This wheel takes the drive from a small motor and passes it to a pinion on the same axis. Datum: the pinion's lower end, z = 0.

- Motor pinion, of steel: 9 teeth, module 0.3, 20°, profile shift +0.4, on an axis 9 mm away. Its teeth span z = -0.6 to 1.4 mm.
- Motor torque at stall: 11.1 mN·m. The wheel runs at up to 2,700 rpm.
- The pinion to be driven has a toothed stub from z = 0 to 1.2 mm: 11 teeth, module 0.3, shift +0.4, turned down to 3.7 mm diameter. The two must not slip.
- Another gear turns above z = 1.7 mm, and a fixed thrust face lies at z = -0.1 mm.
- Room: 16 mm diameter.
- Greased, closed gearbox. Make 100,000 a year.

An axis distance of 9 mm at module 0.3 means 60 teeth in all, so this wheel has 51. A shift of -0.4 balances the pinion's +0.4 and keeps the distance standard. The tip diameter is 15.66 mm, inside the 16 mm room.

The tooth force is only 11.1 / 1.35 = 8.2 N. Brass carries that, runs well against a steel pinion and needs no heat treatment. The disc is turned, broached and hobbed. I make it 1.2 mm thick, the full length of the stub, which leaves 0.5 mm below the next gear.

The wheel must pass on 11.1 × 51 / 9 = 63 mN·m. Its 3.1 mm bore has eleven grooves that match the stub's teeth, 0.04 mm tight at their outer diameter. The teeth carry the torque and the press fit holds the wheel in place. Each outer tooth is thinned by 0.02 mm for backlash.

The part in build123d (millimetres):

```python
"""First wheel."""

import math
from collections import namedtuple
from build123d import *

Gear = namedtuple("Gear", "module teeth shift pressure_angle", defaults=(20,))
FIRST_WHEEL = Gear(0.3, 51, -0.4)
FIRST_PINION = Gear(0.3, 11, 0.4)
BACKLASH = 0.02  # taken off each tooth
PRESS = 0.04
Stub = namedtuple("Stub", "d length bore press")
FIRST_STUB = Stub(3.7, 1.2, 3.1, PRESS)


def level(z):
    return Plane.XY.offset(z)


def tip_d(gear):
    return gear.module * (gear.teeth + 2 + 2 * gear.shift)


def root_d(gear):
    return gear.module * (gear.teeth - 2.5 + 2 * gear.shift)


def teeth(gear, z=0.0, outside_d=None, thinner=BACKLASH):
    """The outline of an involute gear with a tooth on +X, turned down to outside_d if that is given."""
    pressure = math.radians(gear.pressure_angle)
    pitch_r, root_r, tip_r = gear.module * gear.teeth / 2, root_d(gear) / 2, (outside_d or tip_d(gear)) / 2
    base_r, foot_r, step = pitch_r * math.cos(pressure), root_r + 0.25 * gear.module, 2 * math.pi / gear.teeth
    thickness = gear.module * (math.pi / 2 + 2 * gear.shift * math.tan(pressure)) - thinner
    involute = lambda angle: math.tan(angle) - angle
    half = lambda r: thickness / (2 * pitch_r) + involute(pressure) - involute(math.acos(min(base_r / r, 1)))
    point = lambda r, angle: (r * math.cos(angle), r * math.sin(angle))
    radii = [foot_r + (tip_r - foot_r) * k / 4 for k in range(5)]
    edges = []
    for middle in (k * step for k in range(gear.teeth)):
        rising, falling = ([Vector(point(r, middle + way * half(r))) for r in radii] for way in (-1, 1))
        edges += [Edge.make_spline(rising), Edge.make_three_point_arc(rising[-1], point(tip_r, middle), falling[-1]), Edge.make_spline(falling[::-1]),
                  Edge.make_three_point_arc(falling[0], point(root_r, middle + step / 2), point(foot_r, middle + step - half(foot_r)))]
    return Face(Wire(edges)).moved(Location((0, 0, z)))


def broached(pinion, stub, z=0.0):
    """A wheel's bore: a drilled hole with a tight groove for each tooth of the pinion's stub."""
    with BuildSketch(level(z)) as bore:
        add(teeth(pinion, 0, stub.d - stub.press, BACKLASH + stub.press))
        Circle(stub.bore / 2)
    return bore.sketch


with BuildPart() as wheel:
    extrude(teeth(FIRST_WHEEL), FIRST_STUB.length)
    extrude(broached(FIRST_PINION, FIRST_STUB), FIRST_STUB.length, mode=Mode.SUBTRACT)

result = wheel.part
```
